- Takes the torque of a servo motor to the first wheel of a robot's forearm drive.
- Datum: end face of the motor shaft, positive away from the motor.
- Motor shaft: 19 mm outside, with a plain bore of 12 mm, 22 mm deep. It may be warmed for fitting, but no press force may pass through the motor's bearings.
- Wheel: module 1, 119 teeth, shift −0.3, face from +4 to +14 mm, centre distance 66.5 mm. Reduction 8.5.
- Torque 3.8 N m continuous, 9.6 N m peak, both ways, up to 4,000 rpm.
- Play in the mesh: 0.04 mm.
- Runs in gear oil.
- 1,800 pieces yearly.

A ratio of 8.5 against 119 teeth gives 14 teeth. A profile shift of +0.3 avoids undercut and matches the wheel. The teeth are 12 mm wide, 1 mm over the wheel at each side.

A keyway would leave only about half of the motor shaft's 3.5 mm wall, so the shank is ground to 12.024 mm, chilled in liquid nitrogen and dropped into the warmed motor shaft. The cold alone takes only about 0.023 mm off the shank; warming the shaft by 80 °C opens its bore by another 0.011 mm. The fit presses with about 124 MPa and holds roughly 70 N m at a friction of 0.12, seven times the peak. No force reaches the motor's bearings.

The tooth root is only 12.1 mm across. A neck of 11.6 mm between shank and teeth lets the hob run out without touching the ground seat.

At peak the tooth carries 1,370 N, about 390 MPa at its root. That asks for 16MnCr5, case-hardened 0.4 mm deep. The flanks are ground after hardening to keep the play.

The model, in CadQuery:

```python
"""Pinion 4. Its axis is z, which points away from the motor; the end face of the motor shaft, the brief's datum, lies at z = 116."""

import math
import cadquery as cq

SHRUNK = 0.024  # on a shank that is chilled in nitrogen, to go into a warmed bore
LEAD = 0.5


def polar(radius, angle):
    return radius * math.cos(math.radians(angle)), radius * math.sin(math.radians(angle))


MOTOR_PINION = (1, 14, 0.3)  # module, teeth, shift
PRESSURE_ANGLE = 20
BACKLASH = 0.02  # off each tooth, as set


def tip_d(gear):
    module, teeth, shift = gear
    return module * (teeth + 2 + 2 * shift)


def flank(gear, addendum=1.0, dedendum=1.25, thinned=BACKLASH):
    """(radius, half the tooth's angle) up an involute flank, from the root."""
    m, z, shift = gear
    alpha = math.radians(PRESSURE_ANGLE)
    base, root, tip = m * z / 2 * math.cos(alpha), m * (z / 2 + shift - dedendum), m * (z / 2 + shift + addendum)
    half = (math.pi / 2 + 2 * shift * math.tan(alpha) - thinned / m) / z + math.tan(alpha) - alpha
    radii = [root + (tip - root) * k / 5 for k in range(6)]
    rolls = [math.acos(min(1, base / r)) for r in radii]
    return [(r, math.degrees(half - math.tan(a) + a)) for r, a in zip(radii, rolls)]


def toothed(gear, z0):
    module, teeth, shift = gear
    step = 360 / teeth
    outline = cq.Workplane("XY", origin=(0, 0, z0))
    for k in range(teeth):
        rising, falling = [[polar(r, k * step + s * angle) for r, angle in flank(gear, 1.1)] for s in (-1, 1)]
        outline = outline.lineTo(*rising[0]) if k else outline.moveTo(*rising[0])
        outline = (
            outline.spline(rising[1:], includeCurrent=True)
            .lineTo(*falling[-1])
            .spline(falling[-2::-1], includeCurrent=True)
        )
    return outline.close()


SHAFT_L = 13
SHANK_D, SHANK_L = 12, 22  # a wrist motor's shaft is bored for its pinion
HOUSE_FRONT = 103
INPUT_X, INPUT_W = 120, 10  # where the rim of the input wheel of axis 4 begins, and its width

# Its shank is shrunk into the motor's shaft, down to the floor of the bore, and its teeth meet the wheel at INPUT_X.
# The shank runs into them by a neck, as the hob needs that room.
nose, rear, front = HOUSE_FRONT + SHAFT_L, INPUT_X - 1, INPUT_X + INPUT_W + 1
shank_r, neck_r = (SHANK_D + SHRUNK) / 2, (SHANK_D - 0.4) / 2

shank = (
    cq.Workplane("XZ")
    .polyline([
        (0, nose - SHANK_L),
        (shank_r - LEAD, nose - SHANK_L),
        (shank_r, nose - SHANK_L + LEAD),
        (shank_r, nose - 1),
        (neck_r, nose - 1),
        (neck_r, rear),
        (0, rear),
    ])
    .close()
    .revolve(360, (0, 0), (0, 1))
)

rim = cq.Workplane("XY", origin=(0, 0, rear)).circle(tip_d(MOTOR_PINION) / 2).extrude(front - rear)
teeth = toothed(MOTOR_PINION, rear).extrude(front - rear).intersect(rim)

result = shank.union(teeth)
```
